- Two of these stop a circuit breaker's closing spring at the end of its throw.
- Each stands on a flat steel yoke, beside the yoke's opening. From the mechanism's middle plane, the opening ends at 18.2 and a side plate begins at 31.
- A flat steel ear, 16 high and reaching out to 30.5, lands squarely on it.
- Energy: 3.5 J each at every closing, within 2 of travel. A solid steel stop follows.
- Afterwards about 205 N rests on each until the spring is charged again.
- The yoke's distance from the ear may be set to suit.
- Indoors, some grease about.
- 6,000 a year.

The buffer has to swallow 3.5 J in 2 mm, a mean force of 1,750 N. The pad, 10.5 x 16, has 166 mm² and sees 10.5 MPa on average. Soft rubber would go solid at that, so it is polyurethane of 95 Shore A.

At 7 thick, 2 of travel is 29 % compression. The resting 205 N is only about 1.2 MPa, which limits the set it takes.

It is cut from extruded strip with 1.5 corner radii and bonded to the yoke, so it needs no hole or lip that could tear.

It is narrower than the ear's landing, to leave room for its bulge. A pad of the full 12.3, 8 thick, would bulge on each side by 1.1 on average and about 1.6 at its fullest, and the side plate would be only 0.5 away: it would press and rub there at every closing. So the outer side stands 1.8 inside the ear's edge, and the thickness is 7, which keeps the pad as stiff as the wider one. It bulges by about 1.8 at most in a gap of 2.3. The yoke's designer is asked to bring the yoke 1 nearer the ear, to 7 from where it lands; otherwise the ear lands late and has only 1 of travel left before the steel stop. Wear is to be tested.

The part in FreeCAD (millimetres):

```python
"""Closing buffer. Polyurethane of 95 Shore A. The two take 7 J in 2 of travel.
It stands on the yoke at z = 0; x = 0 is its own middle, 23.45 from the mechanism's middle plane."""

import FreeCAD as App
import Part
from FreeCAD import Vector

PLATE_X = 31
EAR_X = (18.2, PLATE_X - 0.5)
EAR_HIGH = 16
CUSHION_T = 7
CUSHION_INSET = 1.8  # from the ear's outer edge, so that the bulging pad clears the side plate

width = EAR_X[1] - CUSHION_INSET - EAR_X[0]
buffer = Part.makeBox(width, EAR_HIGH, CUSHION_T, Vector(-width / 2, 0, 0))
upright = [e for e in buffer.Edges if e.BoundBox.ZLength > CUSHION_T / 2]
buffer = buffer.makeFillet(1.5, upright)

result = buffer
Part.show(result)
```
